This is the fixed foot of a floor-standing robot arm, 300 a year, in a dusty shop. Heights are from the floor and positions from the vertical turning axis. The floor plate has eight M20 threads at (±206, ±156) and (±156, ±206) mm. On top, at 203 mm, sits a reducer with a 360 mm spigot and sixteen M16 screws on a 388 mm circle. It brings 13.6 kN m of tilting and 4.9 kN m of turning moment. A stop unit, 276 × 55 mm, lies crosswise with its centre 246 mm behind the axis at a height of 166 mm, and can push sideways with 100 kN. An 8 mm zeroing pin enters at the same height, on a radius of 289 mm, 30° to the left of straight back. A connector box closes the rear at 275 mm, and a 42 mm cable bundle must pass from it to the axis.

The shape is a drum with a cable duct behind it, on a square foot. A sand casting gives the hollow form in one piece, where a weldment would need many joints and stress relief. Grey iron suits it because stiffness governs: in the plain drum wall, 20 mm thick at a mean radius of 206 mm, the tilting moment gives only 13.6 × 10⁶ / (π × 206² × 20) = 5 MPa.

The wall thickens inward at the top to about 33 mm, to hold the M16 threads. The foot is 30 mm thick and 472 mm across, with lobes under the anchors. The anchors lie 258 mm from the axis, and when the arm tilts the base straight away from one, that anchor sees 13.6 × 10⁶ × 258 / 267,000 = 13 kN.

The stop stands on the duct's milled roof. Two 16 mm dowels, 20 mm deep, share its blow at 50,000 / (16 × 20) = 156 MPa of bearing pressure. The duct's end widens under the stop, and further on the left to carry the zeroing hole, which is reamed in the same set-up as the reducer's seat so that the two stay true.

The part in build123d (millimetres):

```python
"""Base."""

import math
from collections import namedtuple
from functools import cache
from build123d import *

STOCK = 3  # on cast faces that are machined
LEAD = 0.8  # lead-in of milled seats
REAM_ROOM = 0.5  # drilled beyond a reamer
SLIP = 0.03
CORD_WIDE = 3.4
CORD_DEEP = 2
PITCH = {3: 0.5, 4: 0.7, 5: 0.8, 6: 1, 8: 1.25, 10: 1.5, 12: 1.75, 16: 2, 20: 2.5}
TAP_DRILL = {3: 2.5, 4: 3.3, 5: 4.2, 6: 5, 8: 6.8, 10: 8.5, 12: 10.2, 16: 14}
CLEAR = {3: 3.4, 4: 4.5, 5: 5.5, 6: 6.6, 8: 9, 10: 11, 12: 13.5, 16: 17.5, 20: 22}
Land = namedtuple("Land", "at w h r over root", defaults=(None, 10, 12, 0))  # a milled flat, round if it has no h; root rounds the foot of its walls
Seat = namedtuple("Seat", "at d depth lead", defaults=(LEAD,))  # a bore with its lead-in
Groove = namedtuple("Groove", "at d width")  # for a circlip in a bore
Kidney = namedtuple("Kidney", "at pcd spans width depth")  # curved slots for groups of screw heads
Track = namedtuple("Track", "at line")  # the groove of an O-ring, along the outline of a sketch
Tapped = namedtuple("Tapped", "places m depth fine", defaults=(None,))
Drilled = namedtuple("Drilled", "places d depth sink sunk", defaults=(0, 0))
Reamed = namedtuple("Reamed", "places d depth")


def facing(way, x=0, y=0, z=0):
    """A place whose z points along one of the link's axes."""
    z_dir = {"X": Vector(1, 0, 0), "Y": Vector(0, 1, 0), "Z": Vector(0, 0, 1)}[way[1]] * (1 if way[0] == "+" else -1)
    return Plane((x, y, z), (0, 0, 1) if way[1] == "X" else (1, 0, 0), z_dir).location


def up(z):
    return Pos(0, 0, z)


def polar(r, angle):
    return r * math.cos(math.radians(angle)), r * math.sin(math.radians(angle))


def evenly(count, first=0):
    return [first + 360 * k / count for k in range(count)]


def grouped(middles, count, step):
    return [middle + step * (k - (count - 1) / 2) for middle in middles for k in range(count)]


OVER = Rot(180, 0, 0)


def ring(at, pcd, angles, z=0, over=False):
    """Places on a bolt circle, z above at; over turns them to face the other way."""
    return [at * Pos(*polar(pcd / 2, a), z) * (OVER if over else Location()) for a in angles]


def spots(at, points):
    return [at * Pos(x, y) for x, y in points]


def corners(w, h):
    return [(x * w / 2, y * h / 2) for x in (-1, 1) for y in (-1, 1)]


Reducer = namedtuple("Reducer", "ratio most flange body carrier length seat thick case_pcd case_m case_angles out_pcd out_m out_angles pilot pilot_h shaft kg")
J1 = Reducer(37.5, 7840, 424, 360, 344, 110, 67, 32, 388, 16, evenly(16, 11.25), 290, 16, grouped((77, 197, 317), 5, 11), 240, 6, 124, (16, 65, 6.5))
FOOT, FOOT_WAIST, FOOT_T, FOOT_R = 472, 444, 30, 52
ANCHOR_FAR, ANCHOR_NEAR, ANCHOR_SEAT = 206, 156, 28
BASE_R, BASE_WALL, BASE_TOP = 217, 20, 203
DUCT_X, DUCT_W, DUCT_H, DUCT_WALL = -275, 236, 168, 24
J1_FACE = up(BASE_TOP + J1.seat)
ANCHORS = [(x * a, y * b) for a, b in ((ANCHOR_FAR, ANCHOR_NEAR), (ANCHOR_NEAR, ANCHOR_FAR)) for x in (-1, 1) for y in (-1, 1)]
BASE_BLENDS = [(10, (-BASE_R, 0, DUCT_H)), (6, (*polar(BASE_R, -73), FOOT_T))]  # the drum, to duct and foot
BASE_SOLE = Land(facing("-Z", -20), FOOT + 80, FOOT + 40)
BASE_RIM = Land(up(BASE_TOP), 2 * BASE_R + 10)
BASE_SEAT = Seat(up(BASE_TOP), J1.body, 44)
BASE_CASE_HOLES = Tapped(ring(J1_FACE, J1.case_pcd, J1.case_angles, -J1.seat), J1.case_m, 27)
ANCHOR_SPOTS = [Land(at, 38) for at in spots(up(ANCHOR_SEAT), ANCHORS)]
ANCHOR_HOLES = Drilled(spots(up(ANCHOR_SEAT), ANCHORS), CLEAR[20], FOOT_T)
FOOT_PINS = Drilled(spots(up(FOOT_T), corners(396, 396)), 9, FOOT_T + 6)  # they hold the casting while it is machined
BUTTRESS_X, BUTTRESS = -210, [(-222, -144), (-240, 162)]  # the duct's end is widened for the J1 stop, and on the left for the zeroing hole
DUCT_FACE = Land(facing("-X", DUCT_X, 0, DUCT_H / 2), DUCT_H + 30, 2 * BUTTRESS[1][1] + 10)
BOX_MID, DUCT_SCREW_Y = 98, 108
DUCT_AT = facing("-X", DUCT_X, 0, BOX_MID)
DUCT_HOLES = Tapped(spots(DUCT_AT, corners(80, 2 * DUCT_SCREW_Y)), 8, 16)
EARTH_HOLE = Tapped(spots(DUCT_AT, [(0, -DUCT_SCREW_Y)]), 6, 14)
ENTRY_RECESS = Land(DUCT_AT * up(-4), 116, 200, 12, 6)  # for the rubber cable entry
CLAMP_SCREWS = [(-15, -42), (15, -42)]
BASE_CLAMP = facing("-Z", -142, 0, 106)  # under a shelf in the drum: the fixed end of the length that J1 twists
BASE_CLAMP_HOLES = Tapped(spots(BASE_CLAMP, CLAMP_SCREWS), 8, 20)
CRADLE_AT = Pos(-246, 0, DUCT_H - 2)
CRADLE_L = 276
CRADLE_W = 55
CRADLE_SCREWS, CRADLE_PINS, CRADLE_DOWEL = corners(33, 244), [(0, -122), (0, 122)], (16, 40)  # the dowels take the blow; each is shut in between two blind holes
CRADLE_LAND = Land(CRADLE_AT * Pos(-6, 0), CRADLE_W + 15, CRADLE_L + 58)
CRADLE_THREADS = Tapped(spots(CRADLE_AT, CRADLE_SCREWS), 10, 24)
CRADLE_DOWEL_HOLES = Reamed(spots(CRADLE_AT, CRADLE_PINS), CRADLE_DOWEL[0] + SLIP, CRADLE_DOWEL[1] / 2 + 0.5)
ZERO_PIN_D, ZERO_PIN_R = 8, 289  # J1's zeroing hole is reamed in the casting, in one set-up with the reducer's seat
BASE_ZERO = Reamed([Pos(*polar(ZERO_PIN_R, 150), CRADLE_AT.position.Z)], ZERO_PIN_D, 14)


def spun(*points):
    """A solid of revolution about z, through (r, z) points."""
    with BuildPart() as solid:
        with BuildSketch(Plane.XZ):
            with BuildLine():
                Polyline(*points, close=True)
            make_face()
        revolve(axis=Axis.Z)
    return solid.part


def rod(d, z0, z1):
    return spun((0, z0), (d / 2, z0), (d / 2, z1), (0, z1))


def drill_point(d):
    return d / 2 / math.tan(math.radians(59))


def reamer_drill(d):
    return d - 0.3 if d < 13 else round(d) - 0.5


def tap_sizes(holes):
    """Pitch, drill and the depth of the drill's full diameter."""
    pitch = holes.fine or PITCH[holes.m]
    return pitch, holes.m - pitch if holes.fine else TAP_DRILL[holes.m], holes.depth + 2.5 * pitch


def kidney_outline(f):
    with BuildSketch() as slots:
        for first, last in f.spans:
            SlotArc(Edge.make_three_point_arc(*(polar(f.pcd / 2, a) for a in (first, (first + last) / 2, last))), f.width)
    return slots.sketch


def track_outline(f):
    with BuildSketch() as band:
        add(offset(f.line, CORD_WIDE / 2, mode=Mode.PRIVATE))
        add(offset(f.line, -CORD_WIDE / 2, mode=Mode.PRIVATE), mode=Mode.SUBTRACT)
    return band.sketch


def cutter(f):
    """What a machined feature takes away, and its places."""
    if isinstance(f, Land):
        with BuildPart() as land:
            with BuildSketch():
                Circle(f.w / 2) if f.h is None else RectangleRounded(f.w, f.h, f.r)
            extrude(amount=f.over)
            if f.root:
                fillet(land.edges().group_by(Axis.Z)[0], f.root)
        return land.part, [f.at]
    if isinstance(f, Seat):
        r = f.d / 2
        mouth = [(r, -f.lead), (r + f.lead, 0), (r + f.lead, 0.5)] if f.lead else [(r, 0.5)]
        return spun((0, -f.depth), (r, -f.depth), *mouth, (0, 0.5)), [f.at]
    if isinstance(f, Groove):
        return rod(f.d, 0, f.width), [f.at]
    if isinstance(f, Kidney):
        return prism(kidney_outline(f), 0, f.depth + 6), [f.at]
    if isinstance(f, Track):
        return prism(track_outline(f), -CORD_DEEP, 0.5), [f.at]
    if isinstance(f, Tapped):
        _, d, deep = tap_sizes(f)
        return spun((0, -deep - drill_point(d)), (d / 2, -deep), (d / 2, -f.depth), (f.m / 2, -f.depth), (f.m / 2, 2), (0, 2)), f.places
    if isinstance(f, Reamed):
        d, deep = reamer_drill(f.d), f.depth + REAM_ROOM
        return spun((0, -deep - drill_point(d)), (d / 2, -deep), (d / 2, -f.depth), (f.d / 2, -f.depth), (f.d / 2, 1), (0, 1)), f.places
    mouth = [(f.d / 2, -f.sunk), (f.sink / 2, -f.sunk), (f.sink / 2, 2)] if f.sink else [(f.d / 2, 2)]
    return spun((0, -f.depth - drill_point(f.d)), (f.d / 2, -f.depth), *mouth, (0, 2)), f.places


def machine(*features):
    """Cuts the features from the part that is being built."""
    add([tool.moved(at) for tool, places in map(cutter, features) for at in places], mode=Mode.SUBTRACT)


def outline(*points):
    """A polygon through (x, y), or (x, y, radius) at a rounded corner."""
    with BuildSketch() as flat:
        with BuildLine():
            Polyline(*[p[:2] for p in points], close=True)
        make_face()
        for p in points:
            if len(p) == 3:
                fillet(flat.vertices().sort_by_distance(p[:2])[0], p[2])
    return flat.sketch


def block(x0, x1, y0, y1, r):
    return outline((x0, y0, r), (x1, y0, r), (x1, y1, r), (x0, y1, r))


def prism(sketch, z0, z1, edge=0):
    """The sketch raised along z, its top edge rounded."""
    with BuildPart() as solid:
        with BuildSketch(Plane.XY.offset(z0)):
            add(sketch)
        extrude(amount=z1 - z0)
        if edge:
            fillet(solid.edges().group_by(Axis.Z)[-1], edge)
    return solid.part


def blend(body, blends):
    """Rounds inside corners of the casting that is being built. Each is its radius and a point near it."""
    for radius, near in blends:
        fillet(body.edges().sort_by_distance(near)[0], radius)


def cast(body, cores):
    """Starts the part that is being built as a raw casting."""
    add(body)
    add(cores, mode=Mode.SUBTRACT)


@cache
def base_body():
    half, waist, lobe = FOOT / 2, FOOT_WAIST / 2, ANCHOR_NEAR - 26
    corner = [(waist, lobe - 30, 60), (half, lobe, 30), (half, half, FOOT_R), (lobe, half, 30), (lobe - 30, waist, 60)]
    top, duct_half, back = BASE_TOP + STOCK, DUCT_W / 2 + 4, DUCT_X - 6
    right, left = ([(-100, side * duct_half, 6), (BUTTRESS_X, side * duct_half, 10), (x, y, 12), (back, y, 8)] for side, (x, y) in zip((-1, 1), BUTTRESS))
    with BuildPart() as body:
        with BuildSketch(Plane.XY.offset(-STOCK)):
            add(outline(*[(x * c - y * s, x * s + y * c, r) for c, s in ((1, 0), (0, 1), (-1, 0), (0, -1)) for x, y, r in corner]))
        extrude(amount=FOOT_T + STOCK, taper=2)
        fillet(body.edges().group_by(Axis.Z)[-1], 4)
        add(spun((0, 10), (BASE_R, 10), (BASE_R - 3.5, top), (0, top)))
        with BuildPart() as duct:
            with BuildSketch(Plane.XY.offset(-STOCK)):
                add(outline(*right[::-1], *left))
            extrude(amount=DUCT_H + STOCK, taper=1)
            fillet(duct.edges().group_by(Axis.Z)[-1], 4)
        blend(body, BASE_BLENDS)
    return body.part


@cache
def base_cores():
    r, seat = BASE_R - BASE_WALL, J1.body / 2 - STOCK
    room = spun((0, -40), (r - 3, -40), (r, -STOCK), (r - 3, 140), (seat, 164), (seat, BASE_TOP + STOCK), (seat - 3, BASE_TOP + 30), (0, BASE_TOP + 30))
    with BuildPart() as core:
        add(room)
        with BuildSketch(Plane.YZ.offset(DUCT_X - 40)):
            add(block(DUCT_WALL - DUCT_W / 2, DUCT_W / 2 - DUCT_WALL, 46, DUCT_H - DUCT_WALL, 16))
        extrude(amount=170)
        with Locations(BASE_CLAMP):
            add(prism(block(-26, 26, -170, -22, 8), -16, 0), mode=Mode.SUBTRACT)
    return [core.part]


@cache
def make_base():
    with BuildPart() as base:
        cast(base_body(), base_cores())
        machine(BASE_SOLE, BASE_RIM, BASE_SEAT, BASE_CASE_HOLES, *ANCHOR_SPOTS, ANCHOR_HOLES, FOOT_PINS, DUCT_FACE, ENTRY_RECESS, DUCT_HOLES, EARTH_HOLE)
        machine(CRADLE_LAND, CRADLE_THREADS, CRADLE_DOWEL_HOLES, BASE_ZERO, BASE_CLAMP_HOLES)
    return base.part


result = make_base()
```
